A column oven is cooled by two Peltier elements. Their waste heat, up to about 104 W, arrives through an aluminium plate 61 mm wide and 30 mm high. Design the part that passes it to the air behind.

Datum: centre of the plate's rear face, x across, z up.

- The plate has tapped M3 holes at (0, ±8).
- Two M3 screws at (0, ±30) run forward past the plate and clamp the whole stack.
- An 80 x 80 x 25 mm fan blows at the part from behind. Its four holes are at ±35.75 both ways, and its M3 screws end in your part.
- A thermistor lug is held on the front side by an M4 screw at (26, 60).

The compartment is 130 mm wide between its side sheets. We build 150 ovens a year.

Fins and a fan suit 104 W in this space, and a length of extruded profile needs no machining but holes. I use aluminium 6063, 80 mm wide like the fan, sawn to 150 mm and set upright, which also leaves room for the thermistor above the fan.

The base is 8 mm thick, to spread heat from the small plate and to hold threads. Ten fins, 2 mm thick, rise 22 mm from it. The nine channels between them give 9 × 2 × 22 × 150 mm = 0.059 m².

At an assumed 40 W/m²K that is 2.4 W/K, so the full 104 W would warm the sink by about 44 K. The elements should run below full current when cooling; this has to be tested.

The channels are 6.7 mm wide. All screws fall in them: the 5.5 mm heads on the middle line, the fan's screws near the edges and the thermistor's thread.

CAD program (CadQuery, mm):

```python
"""Outer heat sink."""

import cadquery as cq

SIDES = (-1, 1)
CLEAR = {2.5: 2.9, 3: 3.4, 4: 4.5}
FAN_PITCH = 71.5
FAN_HOLES = [(a * FAN_PITCH / 2, b * FAN_PITCH / 2) for a in SIDES for b in SIDES]
SINK, SINK_BASE, SINK_FINS, SINK_FIN = (80, 30, 150), 8, 10, 2
SINK_CLAMP = 30
SINK_PROBE = (26, 60)
COLD_SCREWS = [(0, s * 8) for s in SIDES]


def sink_outline():
    width, height, _ = SINK
    pitch = (width - SINK_FIN) / (SINK_FINS - 1)
    points = [(-width / 2, 0), (width / 2, 0)]
    for k in range(SINK_FINS):
        x = width / 2 - k * pitch
        points += [(x, SINK_BASE), (x, height), (x - SINK_FIN, height), (x - SINK_FIN, SINK_BASE)]
    return points[:2] + points[3:-1]


OUTER_SINK_HOLES = [(3, FAN_HOLES), (4, [SINK_PROBE]), (CLEAR[3], [(0, s * SINK_CLAMP) for s in SIDES] + COLD_SCREWS)]


def heat_sink(holes, length=SINK[2]):
    """Its base lies on y = 0, and the fins point along y."""
    sink = cq.Workplane("XY").polyline(sink_outline()).close().extrude(length / 2, both=True)
    for d, places in holes:
        sink = sink.cut(cq.Workplane("XZ").pushPoints(places).circle(d / 2).extrude(-SINK_BASE))
    return sink


def make_outer_heat_sink():
    return heat_sink(OUTER_SINK_HOLES)


result = make_outer_heat_sink()
```
